Please design the output shaft and wheel of a servo. Heights are from the lower bearing's underside, in mm.

- Lower bearing: 5×9×2.5, its inner ring on a fixed post.
- Upper bearing: 6×10×3, from 8.4 to 11.4, fixed in the housing.
- Driving pinion: hardened, module 0.5, 10 teeth, shift +0.4, 10.5 away, teeth from 1.9 to 5.7. On its axis, a 5.5 gear ends at 1.85 and a 14.1 wheel spans 5.7 to 7.5.
- Housing: 17.2 bore, ceiling at 5.8; above that, a 9.99 bore round the shaft up to the upper bearing, a track for the stop pin's head and room for the 14.1 wheel.
- Sensor key: acetal, D-shaped, 5.68 across, flat 2.04 off axis, corners rounded to 1.24, from 2.7 to 4.6; pressed in, 0.08 tight.
- Stop pin: 2.025 mm shank, pressed in 0.025 tight, at 5.7 radius, on the flat's side, standing on the wheel.
- Arm: 25-tooth spline, 5.9 over 5.3, M3 screw; housing ends at 13.1, shaft end below 18.7.

Loads: 0.63 N·m; 31 N sideways at the shaft's end. Damp air. The top housing must lift off by hand. 1,200 yearly.

One piece keeps joints, and their play, out of the last step, so wheel, shaft and spline are cut together from tempered 420 bar. It resists damp where the shaft comes out, and its teeth can be induction-hardened to face the hard pinion.

The wheel has 32 teeth with a shift of −0.4, from 2.15 to 5.4 mm, just under the neighbouring wheel. Below it a 10.5 mm hub holds the lower bearing's outer ring in an 8.988 mm ground seat. The journal is 5.995 mm, so the upper bearing slides off by hand. A 6.7 mm collar sits above the neighbouring wheel and leaves 0.1 mm of float under the bearing.

The standard spline fixes the shaft's size, and it is ample: with the M3 hole through it, 0.63 N·m makes only about 24 MPa at the root. Its 25 grooves are milled on an indexer. The key's socket and a 2.0 mm hole for the stop pin are milled in the same piece.

The model, in CadQuery:

```python
"""Output gear. Wheel, shaft and spline in one, from the hub's face up."""

import math
import cadquery as cq

edge_break = 0.2
fine_break = 0.15
m3, m3_core = 3.0, 2.5
stages = [(0.3, 12, 48, 0.35), (0.3, 16, 44, 0.2), (0.4, 11, 34, 0.4), (0.5, 10, 32, 0.4)]
wheels = [(module, wheel, -shift) for module, _, wheel, shift in stages]
backlash = {0.3: 0.012, 0.4: 0.01, 0.5: 0.01}  # off each tooth, by module
output_wheel_z = (27.75, 31.0)
spline_teeth, spline_d, spline_root_d, spline_chamfer, spline_z = 25, 5.9, 5.3, 0.3, (38.5, 42.3)
arm_countersink = 3.3
arm_thread, arm_drilled = 5.0, 6.5
upper_bearing = (6.0, 10.0, 3.0)
upper_bearing_z = 34.0
lower_bearing, lower_bearing_z, lower_relief_d = (5.0, 9.0, 2.5), 25.6, 7.8  # 169 N static, twice its load at stall
bearing_press, bearing_slide, output_float = 0.012, 0.005, 0.1  # outer rings N7; inner rings g5, so that top case and gear lift off by hand
lower_seat_d = lower_bearing[1] - bearing_press
journal_d = upper_bearing[0] - bearing_slide
collar_z = upper_bearing_z - output_float
ring_relief = 0.2  # a shoulder bears on one ring only
shaft_collar, hub_d = (6.7, 0.5), 10.5
key_d, key_flat_x, key_r, key_z = 5.6, 2.0, 1.2, (28.3, 30.2)  # the D-shaped socket in the output gear; the acetal key pressed into it is 0.08 larger across
stop_r = 5.7
stop_shank = (2.0, 2.0)
stop_hole = (2.1, 1.9, 2.6)
slip = 0.02


def tip_d(gear):
    module, teeth, shift = gear
    return module * (teeth + 2 + 2 * shift)


def polar(radius, degrees):
    return radius * math.cos(math.radians(degrees)), radius * math.sin(math.radians(degrees))


def levels(origin_z):
    """Planes by their height over the servo's base, 25.6 under the lower bearing's underside, for a piece whose origin lies at origin_z."""
    return lambda z: cq.Workplane("XY", origin=(0, 0, z - origin_z))


def teeth_outline(plane, gear):
    """Involute teeth of 20 degrees with round roots, the first on +X."""
    module, teeth, shift = gear
    alpha, step = math.radians(20), 360 / teeth
    pitch_r = module * teeth / 2
    base_r, tip_r = pitch_r * math.cos(alpha), tip_d(gear) / 2
    bottom_r = tip_r - 2.25 * module
    start_r = max(base_r, bottom_r + 0.4 * module)
    middle_r = (start_r + tip_r) / 2
    thickness = module * (math.pi / 2 + 2 * shift * math.tan(alpha)) - backlash[module]

    def half(r):
        roll = math.acos(min(base_r / r, 1))
        return math.degrees(thickness / (2 * pitch_r) + math.tan(alpha) - alpha - math.tan(roll) + roll)

    outline = plane.moveTo(*polar(start_r, -half(start_r)))
    for k in range(teeth):
        a = k * step
        outline = (
            outline
            .threePointArc(polar(middle_r, a - half(middle_r)), polar(tip_r, a - half(tip_r)))
            .threePointArc(polar(tip_r, a), polar(tip_r, a + half(tip_r)))
            .threePointArc(polar(middle_r, a + half(middle_r)), polar(start_r, a + half(start_r)))
            .threePointArc(polar(bottom_r, a + step / 2), polar(start_r, a + step - half(start_r)))
        )
    return outline.close()


def d_prism(plane, d, flat_x, corner, height):
    """A circle with a flat toward +X."""
    return (
        plane.circle(d / 2).extrude(height)
        .cut(plane.center(flat_x + d / 2, 0).rect(d, 2 * d).extrude(height))
        .edges("|Z and >X").fillet(corner)
    )


at, up = levels(lower_bearing_z), lambda z: z - lower_bearing_z
base = lower_bearing_z
groove = (spline_root_d / 2, (spline_d - spline_root_d) / 2 + slip)
spline_length = spline_z[1] - spline_z[0]

root_r, depth = groove
notch = (
    cq.Workplane("XY")
    .polyline([(0, 0), (depth, -depth), (depth, depth)]).close()
    .extrude(spline_length)
    .val()
)
notches = (
    cq.Workplane("XY")
    .polarArray(root_r, 0, 360, spline_teeth)
    .eachpoint(lambda loc: notch.moved(loc))
)
spline = (
    cq.Workplane("XY")
    .circle(spline_d / 2).extrude(spline_length)
    .faces(">Z").edges().chamfer(spline_chamfer)
    .cut(notches)
)

# hub, wheel and shaft
gear = (
    at(base).circle(hub_d / 2).extrude(up(output_wheel_z[0]))
    .union(teeth_outline(at(output_wheel_z[0]), wheels[3]).extrude(output_wheel_z[1] - output_wheel_z[0]))
    .union(at(base).circle(journal_d / 2).extrude(up(spline_z[0])))
    .union(at(collar_z).circle(shaft_collar[0] / 2).extrude(-shaft_collar[1]))
)

# seat of the lower bearing
gear = (
    gear
    .cut(at(base).circle(lower_seat_d / 2).extrude(lower_bearing[2]))
    .cut(at(base).circle(lower_relief_d / 2).extrude(lower_bearing[2] + ring_relief))
    .faces("<Z").edges(cq.selectors.RadiusNthSelector(0)).chamfer(edge_break)
)

# socket of the key
mouth_z = lower_bearing[2] + ring_relief
mouth = cq.selectors.BoxSelector((-3, -3, mouth_z - 0.05), (3, 3, mouth_z + 0.05), boundingbox=True)
gear = (
    gear
    .cut(d_prism(at(base), key_d, key_flat_x, key_r, up(key_z[1])))
    .edges(mouth).chamfer(fine_break)
)

# hole of the stop
stop = at(output_wheel_z[1]).center(stop_r, 0)
gear = (
    gear
    .cut(stop.circle(stop_shank[0] / 2).extrude(-stop_hole[0]))
    .cut(stop.circle(stop_hole[1] / 2).extrude(-stop_hole[2]))
)

# spline and the arm's thread
top_z = up(spline_z[1])
thread_mouth = cq.selectors.BoxSelector((-2, -2, top_z - 0.05), (2, 2, top_z + 0.05), boundingbox=True)
gear = (
    gear
    .union(spline.translate((0, 0, up(spline_z[0]))))
    .cut(at(spline_z[1]).circle(m3 / 2).extrude(-arm_thread))
    .cut(at(spline_z[1]).circle(m3_core / 2).extrude(-arm_drilled))
    .edges(thread_mouth).chamfer((arm_countersink - m3) / 2)
)

result = gear
```
